A slider carrying the upper cuff of a knee brace runs along a metal strut. This part covers the strut and gives the slider its track. Heights are from the knee axis, depths from the metal's outer face.

- Metal bar: 30 mm wide, 3 mm thick, ending at height 261.6; a hinge cover ends at 68.
- Slider: its channel is 36.5 mm wide, and its collar passes 2.1 mm above the metal.
- The slider presses sideways with up to 120 N, and runs dry.
- A button with an 8 mm head works through the face at heights 177 to 240.5. Marks beside it, out to 11 mm from the centreline, must stay readable.
- Rivets: 4 mm, 7 mm each side of the centreline, at heights 125 and 254.
- Electronics are stuck to a flat up to 29 mm wide, between heights 71 and 156.
- Sweat and daily handling; 4,000 a year.

What slides here needs a smooth plastic face, not anodised metal. ABS moulds cleanly in this long, open section, which leaves a two-part mould without slides.

The outside is 36 mm wide, 0.25 mm clear of the slider on each side. The face is 1.8 mm thick and passes 0.3 mm under the collar. Its edges slope in to a flat 29 mm wide, which takes the electronics.

Side walls of 2.85 mm stand beside the bar, in a channel 30.3 mm wide. They take the slider's push and pass it to the metal. A 2.2 mm wall closes the far end over the bar's tip.

The window is 23 mm wide at the metal and runs from 166 to 249 mm, past the button's first and last settings. Its sides flare by 15°. The sheath starts at 68.6 mm, just clear of the hinge cover.

The part in build123d (millimetres):

```python
"""Thigh sheath."""

from build123d import *

PLATE_T = 2.5
PLATE_GAP = 5
PLATE_Z = PLATE_GAP / 2 + PLATE_T
TAIL_TOP = 68
BAR_W, BAR_T = 30, 3
THIGH_END, THIGH_WINDOW = 264, (166, 249)
SHEATH_W, SHEATH_FLAT = 36, 29
SHEATH_T, SHEATH_CAP = 1.8, 2.2
WINDOW_W, WINDOW_R = 23, 8
END_RIVET, RIVET_X = 10, 7
SHELL_Z = -BAR_T - 2 * PLATE_Z
LOWER_CUFF = 93
SHELL_T = 1.5
SHELL_RIVET_Z = 32
RIVET_SEAT = 1.8
RIVET_PLAY = 0.2
LONG_RIVET = (4, RIVET_SEAT - SHELL_Z + SHELL_T)
RIVET_HOLE = LONG_RIVET[0] + RIVET_PLAY


def rect(x0, x1, y0, y1, z=0, r=0):
    with BuildSketch(Plane.XY.offset(z)) as s:
        with Locations(((x0 + x1) / 2, (y0 + y1) / 2)):
            RectangleRounded(abs(x1 - x0), abs(y1 - y0), r) if r else Rectangle(abs(x1 - x0), abs(y1 - y0))
    return s.sketch


def discs(d, places=((0, 0),), z=0):
    with BuildSketch(Plane.XY.offset(z)) as s:
        with Locations(*places):
            Circle(d / 2)
    return s.sketch


def shape(corners, plane=Plane.XY):
    """A polygon; a third number rounds its corner."""
    area = sum(a[0] * b[1] - a[1] * b[0] for a, b in zip(corners, [*corners[1:], corners[0]]))
    with BuildSketch(plane) as s:
        Polygon(*[c[:2] for c in corners[::1 if area > 0 else -1]], align=None)
        for c in corners:
            if len(c) > 2:
                fillet(s.vertices().sort_by_distance((c[0], c[1], 0))[0], c[2])
    return s.sketch


def both_sides(half):
    """The corners of an outline that is symmetric about its Y axis."""
    return [*half, *[(-c[0], *c[1:]) for c in half[::-1]]]


def pair(y):
    return [(-RIVET_X, y), (RIVET_X, y)]


start = TAIL_TOP + 0.6
end = THIGH_END
window = THIGH_WINDOW
rivets = pair(LOWER_CUFF + SHELL_RIVET_Z)
tongue = 0

section = both_sides([(SHEATH_W / 2, -BAR_T), (SHEATH_W / 2, 0), (SHEATH_FLAT / 2, SHEATH_T)])
with BuildPart() as p:
    extrude(shape(section, Plane.XZ.offset(-end)), amount=end - start)
    extrude(rect(-SHEATH_W / 2, SHEATH_W / 2, start - 10, end, -BAR_T, r=3), amount=BAR_T + SHEATH_T, mode=Mode.INTERSECT)
    extrude(rect(-(BAR_W + 0.3) / 2, (BAR_W + 0.3) / 2, start - 10, end - SHEATH_CAP, r=2), amount=-BAR_T, mode=Mode.SUBTRACT)
    if tongue:  # 0 here, so this sheath has none
        extrude(rect(-WINDOW_W / 2, WINDOW_W / 2, start - tongue, start), amount=SHEATH_T)
    extrude(rect(-WINDOW_W / 2 - 0.5, WINDOW_W / 2 + 0.5, window[0] - 0.5, window[1] + 0.5, SHEATH_T, WINDOW_R), amount=-SHEATH_T, taper=15, mode=Mode.SUBTRACT)
    extrude(discs(RIVET_HOLE, pair(end - END_RIVET) + rivets), amount=SHEATH_T, mode=Mode.SUBTRACT)

result = p.part
```
